- Carriage of a linear axis; carries a tool plate and 30 kg. 600 a year, dry factory.
- Datum: (across, along) from its middle; heights from the axis's underside.
- Four guide blocks, 34 wide, 57 long, tops at 54, centred at (±44, ±39), M4 threads on a 26 square. It must sit square to the travel.
- A fixed cover, 120 wide, top at 90, skirts down to 69. The base's side walls end at 57.
- Tool plate underside at 94: M6 at (±67.5, ±62), 6 mm dowels at (±67.5, 0). Other tools also need M6 at (±67.5, ±40).
- Two flat belt stays, 68 wide, sit at 67.3 on M5 screws at (±27.5, ±42) and (±27.5, ±63). Under each hangs a clamp 41 wide and 9.5 deep.
- The belt's return run reaches up to 37.
- Two cover shoes at 67.3, M3 at (±30.5, ±7).

The tool plate is above the cover and the guides are below it, so the carriage must reach round both skirts. All of that is one constant section, which suits an extrusion in 6063 at 600 a year; only the seats, the shoulder, the pads and the holes are cut.

The arms run from 59 to 67.3, 2 above the base's walls and 1.7 below the skirts. The uprights are 11 thick and stand 2 clear of the cover. A channel 42 wide takes the belt clamps, with 1.3 under them. The keel below it ends at 47, 10 above the return run.

The keel's left side lies at 27, exactly on the left blocks' flanks, and squares the carriage. Its right side lies at 26, so the right blocks cannot fight it. The guide screws sit in 6 deep counterbores, because the stays lie over some of them. At 144 long it covers the blocks.

The model, in FreeCAD:

```python
"""Slider."""

import math
import FreeCAD as App
import Part
from FreeCAD import Vector

DECK_Z = 30
EDGE_R = 0.5
RAIL_X = 44
GUIDE_W = 34
GUIDE_H = 24
GUIDE_HOLES = 26
GUIDE_Y = 39
SLIDER_W, SLIDER_L, SLIDER_Z, PAD_W, WING_Z, WING_R = 146, 144, 94, 11, 59, 3
TABLE_Z, KEEL_W, KEEL_Z, CHANNEL_W, CHANNEL_Z = 67.3, 52, 47, 42, 56.5
PAD_HOLES_Y = (-62, -40, 40, 62)
SEAT_Z = DECK_Z + GUIDE_H
SHOULDER_X = RAIL_X - GUIDE_W / 2  # the keel's left side is the datum for the two left guide blocks
PAD_X = (SLIDER_W - PAD_W) / 2
SHOE_X = 24
SHOE_BODY_W = 13
SHOE_SCREW_Y = 7
STAY_BOLT_X, STAY_BOLTS_Y = 27.5, (42, 63)
THREADS = {3: (0.5, 3.4, 6.5), 4: (0.7, 4.5, 8), 5: (0.8, 5.5, 10), 6: (1, 6.6, 11)}
DRILL_POINT, MOUTH = 140, 0.3
TIGHT = -0.01
WAYS = {"+X": (1, 0, 0), "-X": (-1, 0, 0), "+Y": (0, 1, 0), "-Y": (0, -1, 0), "+Z": (0, 0, 1), "-Z": (0, 0, -1)}


class Holes:
    def __init__(self, name, face, points, d, depth, through, thread=0, ream=0, length=0, cbore=None, sink=0):
        self.name, self.face, self.points = name, face, points
        self.d, self.depth, self.through = d, depth, through
        self.thread, self.ream, self.length = thread, ream, length
        self.cbore, self.sink = cbore, sink


def tapped(name, face, points, m, length, through=False):
    pitch = THREADS[m][0]
    return Holes(name, face, points, round(m - pitch, 1), length if through else length + 3 * pitch, through, thread=m, length=length)


def reamed(name, face, points, d, fit, length, through=False):
    return Holes(name, face, points, d - 0.2, length if through else length + 1, through, ream=d + fit, length=length)


def clearance(name, face, points, m, depth, seat=0, sink=0):
    return Holes(name, face, points, THREADS[m][1], depth, True, cbore=(THREADS[m][2], seat) if seat else None, sink=sink)


def hole_outline(holes):
    """Half the section of a hole, from its mouth down."""
    r = (holes.thread or holes.ream or holes.d) / 2
    if holes.cbore:
        points = [(holes.cbore[0] / 2, 0), (holes.cbore[0] / 2, -holes.cbore[1]), (r, -holes.cbore[1])]
    elif holes.sink:
        points = [(holes.sink / 2, 0), (r, r - holes.sink / 2)]
    elif holes.thread or holes.ream:
        points = [(r + MOUTH, 0), (r, -MOUTH)]
    else:
        points = [(r, 0)]
    if holes.through:
        return [(0, 0), *points, (r, -holes.depth), (0, -holes.depth)]
    if holes.length:
        points += [(r, -holes.length), (holes.d / 2, -holes.length)]
    point = holes.d / 2 / math.tan(math.radians(DRILL_POINT / 2))
    return [(0, 0), *points, (holes.d / 2, -holes.depth), (0, -holes.depth - point)]


def drill(shape, *hole_sets):
    """Cuts sets of holes from a shape."""
    tools = []
    for holes in hole_sets:
        points = [Vector(r, 0, z) for r, z in hole_outline(holes)]
        profile = Part.Face(Part.makePolygon([*points, points[0]]))
        tool = profile.revolve(Vector(0, 0, 0), Vector(0, 0, 1), 360)
        turn = App.Rotation(Vector(0, 0, 1), Vector(*WAYS[holes.face]))
        for point in holes.points:
            tools.append(tool.transformed(App.Placement(Vector(*point), turn).toMatrix()))
    return shape.cut(tools)


def both(x):
    return (-x, x)


def four(x, y):
    return [(a, b) for a in both(x) for b in both(y)]


def symmetric(half):
    """A whole outline from its right half. Corners are (x, z) or (x, z, radius)."""
    return [*half, *[(-x, *rest) for x, *rest in reversed(half)]]


def rounded_edges(corners):
    """The outline's corners as (start, middle, end) of their arcs; a sharp corner is one point."""
    arcs = []
    for before, corner, after in zip([corners[-1], *corners], corners, [*corners[1:], corners[0]]):
        at, radius = Vector(corner[0], 0, corner[1]), corner[2] if len(corner) > 2 else 0
        if not radius:
            arcs.append((at,))
            continue
        back = (Vector(before[0], 0, before[1]) - at).normalize()
        on = (Vector(after[0], 0, after[1]) - at).normalize()
        half = math.acos(max(-1, min(1, back.dot(on)))) / 2
        reach = radius / math.tan(half)
        arcs.append((at + back * reach, at + (back + on).normalize() * (radius / math.sin(half) - radius), at + on * reach))
    return arcs


def outline(corners):
    arcs = rounded_edges(corners)
    edges = []
    for arc, following in zip(arcs, [*arcs[1:], arcs[0]]):
        if len(arc) == 3:
            edges.append(Part.Arc(*arc).toShape())
        if (following[0] - arc[-1]).Length > 1e-6:
            edges.append(Part.LineSegment(arc[-1], following[0]).toShape())
    return Part.Face(Part.Wire(edges))


def along_y(corners, y0, y1):
    """Extrudes a section of (x, z) corners along the travel."""
    return outline(corners).translated(Vector(0, y0, 0)).extrude(Vector(0, y1 - y0, 0))


GUIDES = four(RAIL_X, GUIDE_Y)
GUIDE_SCREWS = [(x + dx, y + dy) for x, y in GUIDES for dx, dy in four(GUIDE_HOLES / 2, GUIDE_HOLES / 2)]
STAY_BOLTS = [place for y in STAY_BOLTS_Y for place in four(STAY_BOLT_X, y)]
SHOE_SCREW_X = SHOE_X + SHOE_BODY_W / 2
GUIDE_SCREW_SEAT = 6
SLIDER_HOLES = [
    tapped("work holes", "+Z", [(x, y, SLIDER_Z) for x in both(PAD_X) for y in PAD_HOLES_Y], 6, 16),
    reamed("work dowels", "+Z", [(x, 0, SLIDER_Z) for x in both(PAD_X)], 6, TIGHT, 10),
    clearance("guide screws", "+Z", [(x, y, TABLE_Z) for x, y in GUIDE_SCREWS], 4, TABLE_Z - SEAT_Z, GUIDE_SCREW_SEAT),
    tapped("stay bolts", "+Z", [(x, y, TABLE_Z) for x, y in STAY_BOLTS], 5, 9),
    tapped("shoe screws", "+Z", [(x, y, TABLE_Z) for x, y in four(SHOE_SCREW_X, SHOE_SCREW_Y)], 3, 8),
]


def slider_section(stock=0):
    side, heel = SLIDER_W / 2, RAIL_X + GUIDE_W / 2 + 1
    wing = [
        (heel, SEAT_Z - stock), (heel, WING_Z, 1), (side, WING_Z, WING_R), (side, SLIDER_Z + stock), (side - PAD_W, SLIDER_Z + stock), (side - PAD_W, TABLE_Z, 0.8),
        (CHANNEL_W / 2, TABLE_Z, EDGE_R), (CHANNEL_W / 2, CHANNEL_Z, 1)]
    return [(KEEL_W / 2, KEEL_Z, 2), (KEEL_W / 2, SEAT_Z - stock), *symmetric(wing), (-SHOULDER_X - stock, SEAT_Z - stock), (-SHOULDER_X - stock, KEEL_Z, 1 + stock)]


part = along_y(slider_section(), -SLIDER_L / 2, SLIDER_L / 2)
part = drill(part, *SLIDER_HOLES)

result = part
Part.show(result)
```
